We need the upright that stands beside a sliding rail on a lifting tool and holds both a side pad and one end of an overhead roller axle. Two face each other across each rail; 20 a year.

Take the rail's centre height as datum.
- The frame surface it stands on is 67.5 mm below. It is at least 40 mm long along the rail. Under one upright of each pair it is a tube with 2 mm walls and corners rounded 4 mm, and the upright's face away from the rail stands 1.15 mm past the tube's side.
- The roller axle's M8 through bolt crosses 55.3 mm above. It must adjust 2 mm up and down, because the frame is welded.
- The pad lies on the face toward the rail. It has two M5 threads, 30 mm above and 8 mm below datum.

With the rail run out, the axle pulls each upright upward with 0.7 kN. A twisted rail pushes the pad outward with up to 400 N, as high as 35 mm above datum. Indoors, fibre dust.

This is a flat post with three holes, so I laser cut it from 10 mm S235 and weld its foot to the frame. It is 32 mm wide and 143 mm tall, ending 20 mm above the bolt's centre. Both faces are welded along the foot; where one overhangs its tube, the weld fills the gap over the rounded corner.

The side push decides the thickness. 400 N acts 102.5 mm above the foot: 41 N·m on 32 × 10² / 6 = 533 mm³ gives 77 MPa, well inside S235. The upward pull adds 700 / 320 = 2 MPa.

The bolt gets an upright slot, 8.5 mm wide with 4 mm between its end centres. That gives the 2 mm each way, and the clamped bolt holds the setting by friction.

The two pad screws pass through plain holes, countersunk from the face away from the rail so that their heads lie flush. The countersinks follow the laser cutting. The top corners are rounded 6 mm.

The model, in CadQuery:

```python
"""Rear guide, drawn with y up; +z faces away from the rail."""

import cadquery as cq

SIDES = (1, -1)  # upper and lower pad screw
POLE_Z = 70
FRAME_Z = POLE_Z + 705  # the frame surface that it stands on
RAIL = (75, 75, 2.5, 5)
RAIL_Z = POLE_Z + 772.5
RAIL_TOP = RAIL_Z + RAIL[1] / 2
PAD_PITCH = 38
PAD_SCREW = 5
PAD_SCREW_ZS = [11 + k * PAD_PITCH / 2 for k in SIDES]
GUIDE_W, GUIDE_T = 32, 10
AXLE_SLOT = (4, 8.5)
ROLLER_D = 35
TOP_ROLLER_Z = RAIL_TOP + ROLLER_D / 2 + 0.3


def countersunk(body, places, d):
    """Holes for ISO 10642 screws."""
    return (
        body.faces(">Z")
        .workplane(origin=(0, 0, 0))
        .pushPoints(places)
        .cskHole(1.1 * d, 2 * 1.12 * d, 90)
    )


def upright(foot, top):
    """The origin is at the rail's height."""
    return (
        cq.Workplane("XY")
        .center(0, (foot + top) / 2 - RAIL_Z)
        .rect(GUIDE_W, top - foot)
        .extrude(GUIDE_T / 2, both=True)
        .edges("|Z and >Y")
        .fillet(6)
    )


foot = FRAME_Z
top = RAIL_TOP + 38
axle = TOP_ROLLER_Z

part = (
    upright(foot, top)
    .faces(">Z")
    .workplane(origin=(0, 0, 0))
    .pushPoints([(0, axle - RAIL_Z)])
    .slot2D(sum(AXLE_SLOT), AXLE_SLOT[1], 90)
    .cutThruAll()
)

result = countersunk(part, [(0, z) for z in PAD_SCREW_ZS], PAD_SCREW)
```
